An M2 bolt clamps a servo between two walls that stand just over 28 mm apart. At the bolt the servo is stepped, and solid only from 2.3 to 23.6 mm above its lower face. Tightening the bolt would bend the walls inward. Design a piece that prevents this.

- Each step is 5 mm long, and the bolt runs through its middle, 2.3 mm from the servo's side.
- At some bolts that side lies close to a front wall, which joins the two walls in inner corners of 3.1 mm radius.
- The lower step has a countersink around the hole, 3.2 mm wide and 0.5 deep.
- The bolt clamps with about 100 N.
- The piece goes on before the servo slides between the walls, and must stay there unaided.
- 18,000 a year.

Two loose spacers would fall out as the servo slides in. I join them with a strap along the servo's side, which makes one clip that goes on from there.

Its end blocks fill the steps, 2.3 mm below and 4.4 mm above, for an overall length of 28 mm. They are 4.4 mm wide in the 5 mm step and have 2.2 mm holes. The countersink leaves the lower block a ring of at least 7 mm² to bear on, so 100 N gives at most 14 MPa, which acetal bears.

A cone 0.35 mm high on the lower block snaps into the countersink and holds the clip. The strap is 1.2 mm thick and flexes to let the cone pass. The clip's outer corners are bevelled at both ends, to clear the rounded corners beside the walls.

It is injection-moulded; the mould parts along the clip's middle and has a slide for the bolt's hole.

The model, in build123d:

```python
"""Tail clip. Fills both steps at a servo's bolt hole, between two walls. It goes on from the side, and its cone snaps into the lower step's countersink"""

import math
from build123d import *

BOLT_HOLE = 2.2
HALF = 10
DEPTH = 28
TAIL_ROW = 7.7
BLACK_STEP = 23.6
CLEAR_STEP = 2.3
CLIP_SEAT = 3.2
THRUST = 0.05
CLIP_W, CLIP_STRAP, CLIP_BARB = 4.4, 1.2, 0.35


def rect(x0, x1, y0, y1, r=0):
    with BuildSketch() as s:
        with Locations(((x0 + x1) / 2, (y0 + y1) / 2)):
            RectangleRounded(abs(x1 - x0), abs(y1 - y0), r) if r else Rectangle(abs(x1 - x0), abs(y1 - y0))
    return s.sketch


def outline(*corners):
    """A polygon; a third number rounds that corner."""
    points = [c[:2] for c in corners]
    clockwise = sum((b[0] - a[0]) * (b[1] + a[1]) for a, b in zip(points, points[1:] + points[:1])) > 0
    with BuildSketch() as s:
        Polygon(*(points[::-1] if clockwise else points), align=None)
        for c in corners:
            if len(c) > 2:
                fillet(s.vertices().sort_by_distance((*c[:2], 0))[0], c[2])
    return s.sketch


def discs(places, d):
    with BuildSketch() as s:
        with Locations(*places):
            Circle(d / 2)
    return s.sketch


def level(axis, at):
    """The sketch plane square to an axis; its own axes are the other two, in order."""
    return {"x": Plane.YZ.offset(at), "y": Plane.XZ.offset(-at), "z": Plane.XY.offset(at)}[axis]


def pad(sketch, start, end, axis="z", draft=0, mode=Mode.ADD):
    """Extrudes a sketch along an axis; with draft it narrows toward the end."""
    if not draft:
        extrude(level(axis, start) * sketch, end - start, dir=[int(a == axis) for a in "xyz"], mode=mode)
        return
    for face in sketch.faces():
        narrow = Face(face.outer_wire().offset_2d(-abs(end - start) * math.tan(math.radians(draft)), kind=Kind.INTERSECTION))
        loft([level(axis, start) * face, level(axis, end) * narrow], ruled=True, mode=mode)


def cut(sketch, start, end, axis="z", draft=0):
    pad(sketch, start, end, axis, draft, Mode.SUBTRACT)


r, side = CLIP_W / 2, HALF - TAIL_ROW + THRUST
with BuildPart() as clip:
    pad(outline((-r, -r, r - 0.1), (r, -r, r - 0.1), (r, side + CLIP_STRAP, 1), (-r, side + CLIP_STRAP, 1)), 0, DEPTH)
    cut(rect(-CLIP_W, CLIP_W, -CLIP_W, side), CLEAR_STEP, BLACK_STEP)
    for z, way in ((0, 1), (DEPTH, -1)):
        cut(outline((side - 0.5, z), (side + 1.5, z), (side + 1.5, z + way * 1.6)), -CLIP_W, CLIP_W, "x")  # clears the rounded corner beside each wall
    pad(discs([(0, 0)], CLIP_SEAT - 0.04), CLEAR_STEP, CLEAR_STEP + CLIP_BARB, draft=45)
    cut(discs([(0, 0)], BOLT_HOLE), 0, DEPTH)

result = clip.part
```
